- Holds the right side brush of a floor scrubber, with its gearmotor, out in front of the brush deck.
- Datum: the brush's axis at the motor's mounting face; x towards the machine's centre line, y rearward, z up.
- Motor: 37 mm across, standing upward; a boss 12 mm across reaches 3 mm below its face; two M3 threads at y ±15.5.
- The brush's hub turns below; its top is at z −11.
- Deck: a vertical lug with its face at x 27 and M5 threads at y 87 and 106, both at z 18. The deck's front wall stands at y 120.
- Load: a jammed brush, 160 mm across, with 1.2 N m.
- Spray, detergent, knocks from furniture.
- 1,000 a year.

The motor wants a level seat and the lug a vertical face, so one bend joins them: an L of 3 mm S235, laser-cut, folded and powder-coated.

The seat is 46 mm wide. A 13 mm hole clears the motor's boss, which ends flush with the underside of the sheet, and the hub still has 8 mm of air. Two 3.4 mm holes take the motor's screws from below.

The web is 32 mm high and runs back to y 116, 4 mm short of the deck's wall, with two 5.5 mm holes for the lug. Behind the seat the floor isn't cut away altogether: a flange 17 mm wide stays along the foot of the web and stiffens it.

A jam of 1.2 N m is 15 N at the bristle tips. At the front tip, 167 mm ahead of the first screw, that makes 2.5 N m, or 63 MPa beside the screw's hole if the web took it alone. The flange shares it and brings the stress down, and S235 yields only at 235 MPa.

The model, in FreeCAD:

```python
"""Brush bracket right."""

import math
import FreeCAD as App
import Part
from FreeCAD import Vector

BOTH = (1, -1)  # the two signs
M3_clear = 3.4
M5_clear = 5.5
sheet_t = 3
brush_y = -382
brush_face_z, brush_web, brush_web_z, brush_screws = 69, 27, 98, [(-276, 87), (-295, 87)]  # the side brushes ride on the deck
deck_front_y = -262


def folded(y, x0, x1, z0, z1, t):
    """The section at y of a sheet t thick, folded with inner radius t; its web stands at x0 and its floor lies at z0."""
    x, z = x0 + 2 * t, z0 + 2 * t  # the centre of the bend
    s = math.sqrt(0.5)

    def line(a, b):
        return Part.LineSegment(Vector(a[0], y, a[1]), Vector(b[0], y, b[1])).toShape()

    def bend(a, r, b):
        middle = Vector(x - r * s, y, z - r * s)
        return Part.Arc(Vector(a[0], y, a[1]), middle, Vector(b[0], y, b[1])).toShape()

    return Part.Face(Part.Wire([
        line((x0, z1), (x0, z)),
        bend((x0, z), 2 * t, (x, z0)),
        line((x, z0), (x1, z0)),
        line((x1, z0), (x1, z0 + t)),
        line((x1, z0 + t), (x, z0 + t)),
        bend((x, z0 + t), t, (x0 + t, z)),
        line((x0 + t, z), (x0 + t, z1)),
        line((x0 + t, z1), (x0, z1)),
    ]))


def pierce(spots, d, axis):
    """Tools for through holes in a plate; the spots lie on the plate and the axis is its normal."""
    return [Part.makeCylinder(d / 2, 16, spot - axis * 8, axis) for spot in spots]


gearmotor_screws = [(0, s * 15.5) for s in BOTH]


def make_brush_bracket_left():
    """About the brush's axis, but with z from the floor while the deck is raised: the motor's mounting face lies at z = 69."""
    low, tail = brush_face_z - sheet_t, deck_front_y - 4 - brush_y
    bracket = folded(tail, -brush_web, 19, low, brush_web_z, sheet_t).extrude(Vector(0, -(tail + 23), 0))

    notch = Part.makeBox(23 + brush_web, tail - 3, sheet_t + 2, Vector(17 - brush_web, 23, low - 1))
    notch = notch.makeFillet(6, [e for e in notch.Edges if e.BoundBox.ZLength > 1])

    up, across = Vector(0, 0, 1), Vector(1, 0, 0)
    holes = pierce([Vector(0, 0, low)], 13, up)
    holes += pierce([Vector(x, y, low) for x, y in gearmotor_screws], M3_clear, up)
    holes += pierce([Vector(-brush_web, y - brush_y, z) for y, z in brush_screws], M5_clear, across)
    return bracket.cut([notch] + holes)


part = make_brush_bracket_left()

result = part.mirror(Vector(0, 0, 0), Vector(1, 0, 0))
Part.show(result)
```
